The lower body of a flooded, track-driven pool robot carries all its other units in chlorinated water, and must drain when lifted. With x across, y along and z up from the pool floor at the robot's centre, it holds four brush journals with 16.2 mm necks at y ±172, z 46, which the tracks pull up and inward; rollers of 36.4 mm bore at y ±67.5, z 127; 14 mm drive shafts at z 146; gears of 22.4 mm bore at z 80; a motor unit's lugs at x ±151, y ±34.5, z 134, which pull up with 250 N when the robot is hauled out by its cable, which is clamped to that unit at x 68, y 0; and a top frame screwed down at x ±82 and ±147, y ±131, z 140, through which a 250 N lift arrives. A cross brush of 73 mm diameter turns below about z 35, and two drop-in filters rest at z 44 over 130 × 20 mm inlets at (56, 85.5) and (−56, −85.5). Two side panels, whose sockets also keep the journals in place, are screwed on at y ±67.5, z 127 and y ±134, z 51, and hook into the floor at y ±37 and ±110; behind them sit four foam floats on pegs, at y ±83.5, z 51. Brush guards are screwed on from below at x ±70, y ±131, z 97, and so, under the floor, are two stays for the brushes' inner ends at (±10, ±112) and the cross brush's supports at (±139, ±49) and spindle at (0, ±49). We need 40,000 a year.

All the running axes must stay true to each other, so I make tub, arms and posts as one ABS moulding. A large slide at each side forms the track bay, roller posts and gear recess. Floor and end walls are 3 mm.

The brush notches are 16.4 mm wide and open downward. A brush goes in from below, and the track's pull then keeps it there. The tunnel's roof lies at z 72.5, which leaves 1 mm over the cross brush.

The lift is shared by eight screws in a ribbed ledge, about 31 N each. When the robot is hauled out by its cable, the four bosses under the motor unit's lugs take the pull instead. The cable pulls 68 mm off the middle, so with the robot level the two bosses on its side bear 250 × (151 + 68) / 302 = 181 N, about 91 N each. Ribs in the filter bays have sloping tops that lead a filter in, and each inlet has a tapered collar for the filter to seat on. Two spoked drain openings, 60 mm across, take flaps from below.

The part in build123d (millimetres):

```python
"""Chassis."""

import math
from functools import cache
from build123d import *

WALL = 2.5
THIN = 2.0
DRAFT, LEAST_DRAFT = 1.0, 0.6
PLAY = 0.2  # a side, where mouldings run or slide
LEAD_IN = 0.5
LARGE, MEDIUM, SMALL = 4.2, 3.5, 2.9  # thread-forming screws
PILOT = {LARGE: 3.5, MEDIUM: 2.9, SMALL: 2.4}
BOSS = {LARGE: 9, MEDIUM: 7.5, SMALL: 6.4}
AXLE_Y, AXLE_Z = 172, 46
ROLLER_Y = 67.5
ROLLER_Z = 127
PULLEY_Z = 146
MODULE, PULLEY_TEETH, GEAR_TEETH = 3, 16, 28  # counts of teeth
FINE_MODULE = 1.5
STAGE_TEETH = 46
PINION_TEETH = 14
GEAR_Z = PULLEY_Z - MODULE * (PULLEY_TEETH + GEAR_TEETH) / 2
THIRD_Z = GEAR_Z - FINE_MODULE * (STAGE_TEETH + PINION_TEETH) / 2
WHEEL_IN, FLANGE_IN, FLANGE_OUT = 166, 190.4, 192.6
JOURNAL_D = 16
SHAFT_D = 14
STAGE_IN, STAGE_OUT = 152, 165.5
ROLLER_POST_D, GEAR_POST_D, GEAR_SEAT_D, GEAR_POST_END = 36, 22, 21, 196
FLOOR_UNDER, FLOOR_TOP = 22, 25
TUB_X, TUB_Y, TUB_TOP, TUB_WALL = 161.5, 122, 140, 3
RECESS_X, RECESS_Y, RECESS_TOP = 147.5, 41, 118
TUNNEL_Y, TUNNEL_TOP = 39, 72.5
ARM_IN, ARM_OUT, ARM_TOP = 194.5, 197.5, 75
ARM_SCREW, ARM_BOSS_END, POST_BOSS_END = (134, 51), 203, 184
TABS_Y, TAB_WIDTH, TAB_CATCH_X = (-110, -37, 37, 110), 12, 188
BAY_Y, INLET_X, INLET_LENGTH, INLET_WIDTH, INLET_TOP = 85.5, 56, 130, 20, 39
DRAIN, DRAIN_D = (-85, 83), 68
LEDGE_X, LEDGE_Y, LEDGE_SCREW_Y = 153, 139, 131
RAIL_SCREWS_X, GUARD_SCREWS_X, GUARD_TOP = (-147, -82, 82, 147), (-70, 70), 97
STAY_SCREWS = ((-10, 112), (10, 112))
SUPPORT_SCREWS = ((139, -49), (139, 49))
SPINDLE_SCREW, TUNNEL_VENT = (0, 49), (90, 0)  # vents
FLOAT_AT, FLOAT_PEGS, FLOAT_PEG_D = (83.5, 51), (-18, 18), 10  # side floats
BOX_Y = 42
EAR_SCREWS = ((151, -34.5), (151, 34.5))
EAR_Z = 134
FILTER_X = 146
FILTER_DEPTH = 55
FILTER_UNDER = 44
MOUTH_Y = 13
DOOR_UNDER = FILTER_UNDER - WALL
DOOR_LUG_Y = 7
DOOR_KEY_Y = 15
GUIDE_X, GUIDE_TOP, END_GUIDE_TOP, GUIDE_SLOPE = 124, 80, 52, 30
ACROSS = Plane.YZ  # sketched in y and z, grown along x
ALONG = Plane(origin=(0, 0, 0), x_dir=(1, 0, 0), z_dir=(0, -1, 0))  # sketched in x and z, grown along -y
HALF_TURNS = (Rot(0, 0, 0), Rot(0, 0, 180))
CUT = Mode.SUBTRACT


def slope(degrees):
    return math.tan(math.radians(degrees))


def headings(circles):
    """The direction of the tangent from each circle (u, v, radius) to the next; a negative radius is passed clockwise."""
    pairs = zip(circles, circles[1:] + circles[:1])
    return [math.atan2(b[1] - a[1], b[0] - a[0]) + math.asin((a[2] - b[2]) / math.dist(a[:2], b[:2])) for a, b in pairs]


def touch(circle, heading):
    return circle[0] + circle[2] * math.sin(heading), circle[1] - circle[2] * math.cos(heading)


def swing(radius, arrives, leaves):
    return (leaves - arrives) % math.tau if radius > 0 else -((arrives - leaves) % math.tau)


def wrapped(circles):
    """The wire that runs anticlockwise round the circles like a belt."""
    ways, edges = headings(circles), []
    for k, here in enumerate(circles):
        if here[2]:
            turn = swing(here[2], ways[k - 1], ways[k])
            edges.append(Edge.make_three_point_arc(*(touch(here, ways[k - 1] + turn * part) for part in (0, 0.5, 1))))
        edges.append(Edge.make_line(touch(here, ways[k]), touch(circles[(k + 1) % len(circles)], ways[k])))
    return Wire(edges)


def mitred(points, inset):
    """For each corner of an anticlockwise polygon: its place after the inset, its mitre, and whether it is convex."""
    result = []
    for before, here, after in zip(points[-1:] + points, points, points[1:] + points[:1]):
        a, b = (Vector(*here) - Vector(*before)).normalized(), (Vector(*after) - Vector(*here)).normalized()
        mitre = Vector(-a.Y - b.Y, a.X + b.X) / (1 + a.dot(b))
        result.append((Vector(*here) + mitre * inset, mitre, a.cross(b).Z > 0))
    return result


def corners(*points):
    """A polygon through (u, v) or, with a rounded corner, (u, v, radius)."""
    if sum(a[0] * b[1] - a[1] * b[0] for a, b in zip(points, points[1:] + points[:1])) < 0:
        points = points[::-1]

    def outline(inset=0):
        circles = []
        for point, (place, mitre, convex) in zip(points, mitred([p[:2] for p in points], inset)):
            radius = point[2] if len(point) > 2 else 0
            radius = radius and (max(radius - inset, 0.3) if convex else -max(radius + inset, 0.3))
            circles.append((place.X + mitre.X * radius, place.Y + mitre.Y * radius, radius))
        return wrapped(circles)

    return outline


def paired(*half):
    """Points on the positive side, followed by their mirror images."""
    return *half, *((-p[0], *p[1:]) for p in reversed(half) if p[0])


def oblong(u0, u1, v0, v1, radius=0):
    return corners((u0, v0, radius), (u1, v0, radius), (u1, v1, radius), (u0, v1, radius))


def centred(width, height, radius=0, at=(0, 0)):
    return oblong(at[0] - width / 2, at[0] + width / 2, at[1] - height / 2, at[1] + height / 2, radius)


def sketch(outline, level=0, on=Plane.XY, inset=0):
    return on.offset(level) * Face(outline(inset))


def stepped(outline, levels, on=Plane.XY):
    """The outline grown through (level, inset) pairs, for drafts and chamfers."""
    return Solid.make_loft([on.offset(level) * outline(inset) for level, inset in levels], ruled=True)


def drafted(outline, start, end, draft=DRAFT, on=Plane.XY, inset=0):
    """An extrusion that has its size at start and narrows toward end."""
    return stepped(outline, ((start, inset), (end, inset + abs(end - start) * slope(draft))), on)


def prism(outline, start, end, on=Plane.XY, inset=0):
    return Solid.extrude(sketch(outline, start, on, inset), on.z_dir * (end - start))


def peg(d, start, end, at=(0, 0), on=Plane.XY, draft=DRAFT):
    """A round boss or hole that has its size at start and narrows toward end."""
    base = Plane(on.from_local_coords((*at, start)), on.x_dir, on.z_dir * math.copysign(1, end - start))
    height = abs(end - start)
    return Solid.make_cone(d / 2, d / 2 - height * slope(draft), height, base) if draft else Solid.make_cylinder(d / 2, height, base)


def bore(d, start, end, at=(0, 0), on=Plane.XY):
    return peg(d, start, end, at, on, draft=0)


def pilot(size, start, end, at=(0, 0), on=Plane.XY):
    """The cored hole in which a thread-forming screw cuts its thread."""
    return peg(PILOT[size], start, end, at, on, LEAST_DRAFT)


def profile(*points):
    """A sketch through (radius, z), to be revolved about z."""
    return sketch(corners(*points), on=ALONG)


def sleeve(outside, inside, start, end, at=(0, 0), on=Plane.XY, draft=LEAST_DRAFT):
    """A ring that has these diameters at start and thins toward end."""
    lean = abs(end - start) * slope(draft)
    section = profile((inside / 2, start), (outside / 2, start), (outside / 2 - lean, end), (inside / 2 + lean, end))
    return on * Pos(*at) * Solid.revolve(section, 360, Axis.Z)


def both_ends(*solids):
    """The solids, and the same turned half round about z."""
    return [turn * solid for turn in HALF_TURNS for solid in solids]


def tub_y(z):
    return TUB_Y + (z - FLOOR_UNDER) * slope(LEAST_DRAFT)


def wheel_well():
    """The room beyond an end wall and between its arms."""
    foot = ARM_IN + (ARM_TOP - FLOOR_UNDER) * slope(LEAST_DRAFT)
    return drafted(oblong(-foot, foot, TUB_Y, 260), FLOOR_UNDER, TUB_TOP, LEAST_DRAFT)


def track_bay():
    """The open side of the chassis, above its floor and its end walls."""
    outline = corners(*paired((TUB_Y - TUB_WALL, FLOOR_TOP), (TUB_Y - TUB_WALL, ARM_TOP), (150, ARM_TOP), (150, 200)))
    return drafted(outline, TUB_X, ARM_OUT + 1, -LEAST_DRAFT, ACROSS)


def gear_recess():
    return drafted(oblong(-RECESS_Y, RECESS_Y, FLOOR_TOP + 0.15, RECESS_TOP), RECESS_X, TUB_X, -LEAST_DRAFT, ACROSS)


def shaft_hole():
    return peg(SHAFT_D + 2 * PLAY, TUB_X - 4, WHEEL_IN, (0, PULLEY_Z), ACROSS, -LEAST_DRAFT)


def tunnel(wall=0):
    """The hollow in the floor in which the cross brush runs."""
    y, top, end = TUNNEL_Y + wall, TUNNEL_TOP + wall, RECESS_X - 3 + 2 * wall
    arch = corners(*paired((y + 0.1, FLOOR_UNDER - 4), (y - 0.6, top - 19 - 0.6 * wall, 20 + wall), (y - 19 - 0.6 * wall, top, 12 + wall)))
    return prism(arch, -end, end, ACROSS) & drafted(centred(2 * end, 200), FLOOR_UNDER - 4, top + 1)


@cache
def tub_room():
    """The inside of the tub, round the tunnel and the two gear recesses."""
    room = drafted(centred(2 * (TUB_X - 3.9), 2 * (TUB_Y - TUB_WALL), 4), FLOOR_TOP, 200, -LEAST_DRAFT)
    bulge = drafted(oblong(RECESS_X - 3.5, 175, -RECESS_Y - 3.6, RECESS_Y + 3.6, 3), FLOOR_TOP - 1, RECESS_TOP + WALL, LEAST_DRAFT)
    return room.cut(tunnel(TUB_WALL), *both_ends(bulge))


COLLAR_PLAN = centred(INLET_LENGTH, INLET_WIDTH, 3, (INLET_X, 0))


def collar_inset(z):
    """The taper of the inlet's collar, on which the filter's skirt seats."""
    return -1.6 - (INLET_TOP - z) * slope(4)


def filter_guides():
    """Ribs that carry one filter. Their sloping tops lead it in from anywhere in the bay, first across and then along."""
    near, far, run = BAY_Y - FILTER_DEPTH / 2 - 0.3, BAY_Y + FILTER_DEPTH / 2 + 0.3, slope(GUIDE_SLOPE)
    foot, shelf, lean = FLOOR_TOP - 1, FILTER_UNDER + 0.2, (GUIDE_TOP - FLOOR_TOP) * slope(LEAST_DRAFT)
    inner = corners((TUNNEL_Y + 2, foot), (near + 7.2, foot), (near + 7, shelf), (near, shelf), (near - lean, GUIDE_TOP), (near - lean - 9, GUIDE_TOP + 9 / run),
                    (BOX_Y + 3, GUIDE_TOP + 9 / run), (TUNNEL_Y + 2, shelf))
    outer = corners((TUB_Y - 1, foot), (far - 7.2, foot), (far - 7, shelf), (far, shelf), (far + lean, GUIDE_TOP), (TUB_Y - 1, GUIDE_TOP + (TUB_Y - 1 - far - lean) / run))
    ribs = [prism(side, x - 2, x + 2, ACROSS) & drafted(centred(2.8, 300, at=(x, 0)), foot, 100, LEAST_DRAFT) for side in (inner, outer) for x in (-GUIDE_X, GUIDE_X)]
    # The pair at the hinge's end stands too close for the door's catch, so a filter that is turned round doesn't go down
    for way, apart in ((-1, DOOR_LUG_Y + 5.5), (1, DOOR_KEY_Y + 3.3)):
        end, wall = FILTER_X + 0.1, TUB_X - 2.5
        side = corners(*((way * x, z) for x, z in ((end, foot), (wall, foot), (wall, END_GUIDE_TOP + (wall - end) / run), (end + 0.3, END_GUIDE_TOP))))
        ribs += [prism(side, -200, 0, ALONG) & drafted(centred(400, 2.6, at=(0, y)), foot, 100, LEAST_DRAFT) for y in (BAY_Y - apart, BAY_Y + apart)]
    return ribs + [drafted(centred(2.4, 2 * MOUTH_Y, at=(-35, BAY_Y)), foot, DOOR_UNDER - 0.1)]


def floor_openings():
    """What passes through the floor on one side: inlet, pinion window, tab catches and drain windows."""
    inlet = Pos(0, BAY_Y) * stepped(COLLAR_PLAN, ((FLOOR_UNDER - 1, -0.6), (INLET_TOP, 0.6)))
    pinion = drafted(oblong(RECESS_X - 8, STAGE_OUT + 0.5, -15, 15, 2), FLOOR_UNDER - 1, THIRD_Z + 15)
    catches = [oblong(TAB_CATCH_X - 8, TAB_CATCH_X, y - TAB_WIDTH / 2 - 0.5, y + TAB_WIDTH / 2 + 0.5) for y in TABS_Y]
    windows = [centred(14, 20, 1, (178, y)) for y in (-75, 75)]
    return [inlet, pinion, *(prism(o, FLOOR_UNDER - 1, FLOOR_TOP) for o in catches + windows)]


@cache
def make_chassis():
    end_y, notch = TUB_Y - TUB_WALL, JOURNAL_D / 2 + PLAY
    side_view = corners(*paired((TUB_Y, FLOOR_UNDER), (tub_y(TUB_TOP), TUB_TOP), (end_y - 1, TUB_TOP), (100, 168, 12), (62, 170, 8), (52, 183, 6)))
    arm = [(end_y + 0.4, FLOOR_UNDER), (148, FLOOR_UNDER, 4), (AXLE_Y - notch, 34, 2), (AXLE_Y - notch, AXLE_Z + notch, notch - 0.1),
           (AXLE_Y + notch, AXLE_Z + notch, notch - 0.1), (AXLE_Y + notch, 35, 2), (190, 35, 3), (199, 54, 14), (188, 72, 12), (end_y + 0.4, ARM_TOP - 0.4)]
    with BuildPart() as chassis:
        extrude(sketch(side_view, on=ACROSS), ARM_OUT, both=True)
        add(both_ends(track_bay()), mode=CUT)
        add(both_ends(prism(oblong(ARM_IN, 200, -end_y + 0.5, end_y - 0.5), 0, 30)), mode=CUT)
        arms = [prism(corners(*((way * p[0], *p[1:]) for p in arm)), ARM_IN, ARM_OUT, ACROSS) for way in (-1, 1)]
        add([a.cut(*both_ends(wheel_well())) for a in both_ends(*arms)])
        add([tub_room(), tunnel()], mode=CUT)
        add(both_ends(gear_recess()), mode=CUT)

        # Posts for the rollers, the floats and the compound gear, the drive shaft's bearing, the arms' ribs, and bosses for the side panel
        posts, holes = [], []
        post_foot = ROLLER_POST_D + 2 * (ROLLER_MIDDLE - TUB_X + 1) * slope(LEAST_DRAFT)
        arm_rib = ((TUB_Y - 1, 28), (TUB_Y + 1, 28), (TUB_Y + 1, 65), (186, 65), (186, 67), (TUB_Y - 1, 67))
        for way in (-1, 1):
            roller, screw = (way * ROLLER_Y, ROLLER_Z), (way * ARM_SCREW[0], ARM_SCREW[1])
            posts += [sleeve(post_foot, ROLLER_POST_D - 5.2, TUB_X - 1, FLANGE_OUT, roller, ACROSS),
                      drafted(corners(*((way * y, z) for y, z in arm_rib)), ARM_OUT - 1, ARM_OUT + 3, on=ACROSS),
                      sleeve(ROLLER_POST_D + 3, ROLLER_POST_D - 2, TUB_X - 1, WHEEL_IN, roller, ACROSS),
                      peg(BOSS[LARGE] + 0.5, TUB_X - 1, POST_BOSS_END, roller, ACROSS, LEAST_DRAFT),
                      peg(BOSS[MEDIUM] + 0.5, ARM_OUT - 1, ARM_BOSS_END, screw, ACROSS),
                      *(sleeve(FLOAT_PEG_D, FLOAT_PEG_D - 4, TUB_X - 1, TUB_X + 12, (way * FLOAT_AT[0] + y, FLOAT_AT[1]), ACROSS) for y in FLOAT_PEGS)]
            holes += [pilot(LARGE, POST_BOSS_END, TUB_X, roller, ACROSS), pilot(MEDIUM, ARM_BOSS_END, ARM_IN - 1, screw, ACROSS)]
        gear_post = profile((8, RECESS_X - 1), (12.2, RECESS_X - 1), (12.1, STAGE_IN - 0.4), (GEAR_POST_D / 2, STAGE_IN - 0.4), (GEAR_POST_D / 2 - 0.4, FLANGE_IN),
                            (GEAR_SEAT_D / 2, FLANGE_IN), (GEAR_SEAT_D / 2, GEAR_POST_END - 2), (GEAR_SEAT_D / 2 - LEAD_IN, GEAR_POST_END), (8.55, GEAR_POST_END))
        posts += [ACROSS * Pos(0, GEAR_Z) * Solid.revolve(gear_post, 360, Axis.Z), peg(SHAFT_D + 6, TUB_X - 1, WHEEL_IN - 0.5, (0, PULLEY_Z), ACROSS)]
        holes += [drafted(centred(2, 30, at=(0, GEAR_Z)), GEAR_POST_END - 6, GEAR_POST_END + 1, -DRAFT, ACROSS), shaft_hole()]

        # Bosses for the motor unit, the cross brush's supports and spindle, and the brush stay; a vent lets the air out of the tunnel
        posts += [peg(BOSS[LARGE], RECESS_TOP + 1, EAR_Z, at) & peg(BOSS[LARGE] - 1.8, EAR_Z, RECESS_TOP, at, draft=-30) for at in EAR_SCREWS]
        holes += [pilot(LARGE, EAR_Z, RECESS_TOP + THIN, at) for at in EAR_SCREWS]
        posts += [peg(BOSS[MEDIUM] + 0.5, FLOOR_TOP - 1, 37, at) for at in (*SUPPORT_SCREWS, *STAY_SCREWS, SPINDLE_SCREW)]
        holes += [pilot(MEDIUM, FLOOR_UNDER, 35, at) for at in (*SUPPORT_SCREWS, *STAY_SCREWS, SPINDLE_SCREW)]
        holes.append(bore(4, TUNNEL_TOP, TUNNEL_TOP + TUB_WALL, TUNNEL_VENT))

        # Ribbed ledge for the top frame, with the brush guard's posts under it
        under = TUB_TOP - WALL
        posts.append(prism(oblong(-LEDGE_X, LEDGE_X, TUB_Y, LEDGE_Y, 1), under, TUB_TOP))
        gusset = prism(corners((TUB_Y, TUB_TOP - 1), (LEDGE_Y - 1, TUB_TOP - 1), (LEDGE_Y - 1, 130), (TUB_Y, 102)), -LEDGE_X, LEDGE_X, ACROSS)
        posts += [gusset & drafted(centred(THIN + 0.2, 60, at=(x, LEDGE_Y)), TUB_TOP, 100, LEAST_DRAFT) for x in (*RAIL_SCREWS_X, -114, -48, -22, 22, 48, 114)]
        posts += [peg(BOSS[MEDIUM] + 0.5, under + 1, TUB_TOP - 14, (x, LEDGE_SCREW_Y)) for x in RAIL_SCREWS_X]
        holes += [pilot(MEDIUM, TUB_TOP, TUB_TOP - 12, (x, LEDGE_SCREW_Y)) for x in RAIL_SCREWS_X]
        for x in GUARD_SCREWS_X:
            at = (x, LEDGE_SCREW_Y)
            posts.append(peg(9, under + 1, GUARD_TOP, at, draft=LEAST_DRAFT))
            holes += [pilot(MEDIUM, GUARD_TOP, GUARD_TOP + 13, at), peg(4.6, TUB_TOP, GUARD_TOP + 15, at, draft=LEAST_DRAFT)]

        # Inlet collar, and ribs that guide and carry the filter
        posts += [Pos(0, BAY_Y) * stepped(COLLAR_PLAN, [(z, collar_inset(z)) for z in (FLOOR_TOP - 1, INLET_TOP)]), *filter_guides()]

        # Spoked drain opening, with a recess for its flap
        cross = [Pos(*DRAIN) * Rot(0, 0, angle) * prism(centred(DRAIN_D, 4), 0, 30) for angle in (-45, 45)]
        holes += [*bore(DRAIN_D - 8, FLOOR_UNDER, FLOOR_TOP, DRAIN).cut(bore(12, 0, 30, DRAIN), *cross).solids(),
                  bore(DRAIN_D + 2, FLOOR_UNDER, FLOOR_UNDER + 1, DRAIN), bore(4, FLOOR_UNDER, FLOOR_TOP, DRAIN)]
        add(both_ends(*posts))
        add(both_ends(*holes, *floor_openings()), mode=CUT)
    return chassis.part


ROLLER_MIDDLE = (WHEEL_IN + FLANGE_OUT) / 2

result = make_chassis()
```
